An indoor wall cabinet, 762 mm wide, needs its lower end closed. Measure x from the centre line, depth z from the building wall, and height from the cabinet's lowest face.

- Fits between side walls whose inner faces are at x ±379.5, from z 5 to the door's seat at z 460.
- The side walls' front flanges run down past it. They cover x −381 to −316 and x 353 to 381, with their backs at z 458.5.
- A latch rod, 9.5 mm thick, moves vertically at x 324, z 452.7. Its tip is 13.5 mm up when latched and 31.8 mm up when released. It needs at least 10 mm of overlap behind the front edge.
- A hinge rail is welded to the inner face at x −369, z 453.5, and brings a twist of 36 N·m about the vertical.
- A clip-on trim for 1 to 2 mm sheet, 360 mm long, sits on the front edge about x −133.
- 600 a year; hands reach over the edges.

Laser-cut DC01, 1.5 mm thick and folded once, suits the welded cabinet and the clip-on trim.

The latch rod decides the front flange. At 28 mm it gives the latched rod 28 − 13.5 = 14.5 mm of overlap, and the released tip clears it by 3.8 mm.

The side walls' flanges already fill the front corners. The bottom flange therefore runs only from x −316 to 353, and all flanges lie in one plane for the door. Beyond its ends the wall is cut back 3.5 mm, to z 456.5. That is 0.5 mm past the bend, so the fold ends cleanly, and 2 mm short of the side flanges.

The hinge rail's twist acts in the plane of this wall, where even thin sheet is stiff, so it needs no added rib. The wall has no openings. Its cut edges are brushed to a 0.3 mm break, then powder coated with the cabinet.

The model, in OpenSCAD:

```openscad
// Bottom wall. Height runs along y from the middle of the cabinet,
// whose lowest face lies at y = -863.5.

$fn = 96;

WIDTH = 762;
HEIGHT = 1727;
FRONT = 460;
SHEET = 1.5;  // 16 gauge, bent at a radius of one thickness
BEND = 2 * SHEET;
BEND_RELIEF = BEND + 0.5;  // where a flange ends
EDGE_BREAK = 0.3;  // brushed onto the cut edges that hands and cables meet
FLANGE = 28;
HINGE_FLANGE = 65;
FOOT_H = 5;
eps = 0.01;

y = -HEIGHT / 2;
side = WIDTH / 2 - SHEET;
flange_left = -WIDTH / 2 + HINGE_FLANGE;
flange_right = WIDTH / 2 - FLANGE;

// A flat sheet on XY between two corners. Its sides are brushed,
// and its low and high ends by the given amounts.
module flat_sheet(from, to, low = 0, high = 0) {
    size = to - from;
    hull() {
        translate([from[0], from[1], EDGE_BREAK])
            cube([size[0], size[1], SHEET - 2 * EDGE_BREAK]);
        translate([from[0] + EDGE_BREAK, from[1] + low, 0])
            cube([size[0] - 2 * EDGE_BREAK, size[1] - low - high, SHEET]);
    }
}

// The section across the flange, at the radius of the bend.
module bend_section() {
    length = flange_right - flange_left;
    hull() {
        translate([BEND - SHEET + EDGE_BREAK, flange_left])
            square([SHEET - 2 * EDGE_BREAK, length]);
        translate([BEND - SHEET, flange_left + EDGE_BREAK])
            square([SHEET, length - 2 * EDGE_BREAK]);
    }
}

module wall() {
    translate([0, y + SHEET, 0])
        rotate([90, 0, 0]) {
            flat_sheet([-side, FOOT_H], [side, FRONT - BEND_RELIEF],
                       low = EDGE_BREAK, high = EDGE_BREAK);
            // between the reliefs, up to the bend
            flat_sheet([flange_left, FRONT - 2 * BEND],
                       [flange_right, FRONT - BEND + eps]);
        }
}

module bend() {
    translate([0, y + BEND, FRONT - BEND])
        rotate([90, 0, 90])
            rotate([0, 0, 90])
                rotate_extrude(angle = 90)
                    bend_section();
}

module flange() {
    translate([0, 0, FRONT - SHEET])
        flat_sheet([flange_left, y + BEND - eps],
                   [flange_right, y + FLANGE], high = EDGE_BREAK);
}

union() {
    wall();
    bend();
    flange();
}
```
